One conductor has to join the ends of the motor's three phases into the star point. Axial sizes are from the motor's mounting face, radii from its axis.

- Three coil tails, 120° apart, stand parallel to the axis and end at 160 mm. Each is flat copper, 5.9 mm wide and 1.1 mm thick, with its inner face 56.35 mm from the axis. Its centre lies 11.3 mm to one side of its tooth's centreline, the same side each time.
- Other coils' tails, in the same position at every 30°, must not be touched.
- An insulating cap closes over all this: inner wall at 53.1 mm radius, floor at 160.6 mm. Resin fills it afterwards.

Each phase brings 28 A continuously and 84 A at peak. The joints must be reachable from the rear. 8,000 a year.

Three tails over 240° can be joined by one strip, so there are three joints and no more. It is enamelled flat copper, 5.5 × 1.2 mm. At 28 A that is 28/6.6 = 4.2 A/mm², much like the coil wire.

The strip stands on edge inside the tails, its outer face at 56.35 mm. At each of the three it runs straight across the tail's full width, so flat lies on flat. Their rear edges are level at 160 mm, and a laser welds along them from behind. The enamel is stripped only there.

Between joints the strip runs in chords from tooth to tooth. These pass about 2 mm inside the other tails and stay just clear of the cap's inner wall. Ten bends of R3, all in one plane, make the shape, so a plain wire bender can form it without a special tool.

The model, in CadQuery:

```python
"""Star bar.

The motor's axis is z, pointing to the rear; z = 0 is the middle of the strip's width, 157.25 mm from the mounting face.
"""

import math

import cadquery as cq

TEETH = 12
TOOTH_ROOT = 55.5
TOOTH_PITCH = 360 / TEETH
BOBBIN_WALL = 0.85
WIRE_W = 5.9
COIL_R = 11.3
COIL_FOOT = TOOTH_ROOT + BOBBIN_WALL
LINK_W = 5.5
LINK_T = 1.2
LINK_BEND = 3
LINK_LAP = 7
TAIL_EDGE = COIL_R - WIRE_W / 2


def on_tooth(k, x, y):
    """A point of the tooth that lies k pitches on."""
    a = math.radians(k * TOOTH_PITCH)
    return (x * math.cos(a) - y * math.sin(a), x * math.sin(a) + y * math.cos(a), 0)


STAR_AT = COIL_FOOT - LINK_T / 2
STAR_PATH = [on_tooth(k, STAR_AT, y) for k in range(9) for y in ((0,) if k % 4 else (-TAIL_EDGE - LINK_LAP, 0))]

path = cq.Wire.makePolygon(STAR_PATH).fillet(LINK_BEND)

bar = cq.Workplane("XZ", origin=STAR_PATH[0]).rect(LINK_T, LINK_W).sweep(path)

result = bar
```
